- Light seal for a time-of-flight sensor that looks through a robot's visor. Light from the emitter that reflects off the visor must not reach the receiver.
- Datum: the face of the sensor's circuit board, in mm.
- Sensor: 4.4 x 2.4, 1.0 high, soldered to the board. Emitter and receiver are 3.0 apart, centred on its length.
- Visor: polycarbonate that passes infrared, 2.2 thick. Its inner face is 1.5 above the board at the middle, and concave with a radius of 48.8.
- The board is 16 x 8; keep within 8 x 6 around the sensor.
- Must stay on the sensor during assembly without adhesive.
- Indoor use, no motion. Production is 50,000 a year.

The seal has to touch the visor without pushing the board away, so it must be soft. I press it in black silicone.

It is 1.65 high in a gap of 1.5, which squeezes it by 0.15 in the middle and by 0.27 at the ends, where the visor curves closer. That takes up small errors in the gap.

Two holes of 1.7, 3.0 apart, let the light out and back. The 1.3 web between them reaches right up to the visor and blocks the short path. It can't stop light that reflects off the visor's outer face, since that crosses over the web inside the 2.2 of polycarbonate. The boot alone therefore doesn't keep all reflected light from the receiver, and no other boot in this gap could. I ask for the sensor's crosstalk correction to be calibrated on each finished robot, with boot and visor in place, and for the robot's software to load the value at every start, since the sensor doesn't store it. That takes the steady stray light out of the measured distance, but the light still arrives, so this need isn't met. The choice is the lead engineer's: accept the corrected remainder, which I advise, or have the visor's designer put an opaque wall through all 2.2 of the visor between emitter and receiver, which would show as a seam in the robot's face.

The pocket is 4.1 x 2.1, 0.3 smaller than the sensor each way, so the boot stretches on and holds itself. The outside is 6.8 x 4.6, which leaves walls of at least 1.25 round the sensor. All features open along one direction, so a plain two-part mould is enough.

CAD program (build123d, mm):

```python
"""Ranger boot. Shuts the sensor's emitter off from its receiver, up to the visor. Origin: on the board."""

from build123d import *

BALL_R = 51
VISOR_T = 2.2
RANGER_R = 46.5
RANGER_T = 0.8
SENSOR_L = 4.4
SENSOR_W = 2.4
SENSOR_T = 1
SENSOR_EYES = 3
BOOT_GRIP = 0.1
UP = (Align.CENTER, Align.CENTER, Align.MIN)

with BuildPart() as boot:
    with BuildSketch():
        RectangleRounded(SENSOR_L + 2.4, SENSOR_W + 2.2, 1.2)
    extrude(amount=BALL_R - VISOR_T - RANGER_R - RANGER_T + 0.15)
    Box(SENSOR_L - 3 * BOOT_GRIP, SENSOR_W - 3 * BOOT_GRIP, SENSOR_T, align=UP, mode=Mode.SUBTRACT)
    with BuildSketch(Plane.XY.offset(SENSOR_T)), GridLocations(SENSOR_EYES, 0, 2, 1):
        Circle(0.85)
    extrude(amount=SENSOR_T, mode=Mode.SUBTRACT)

result = boot.part
```
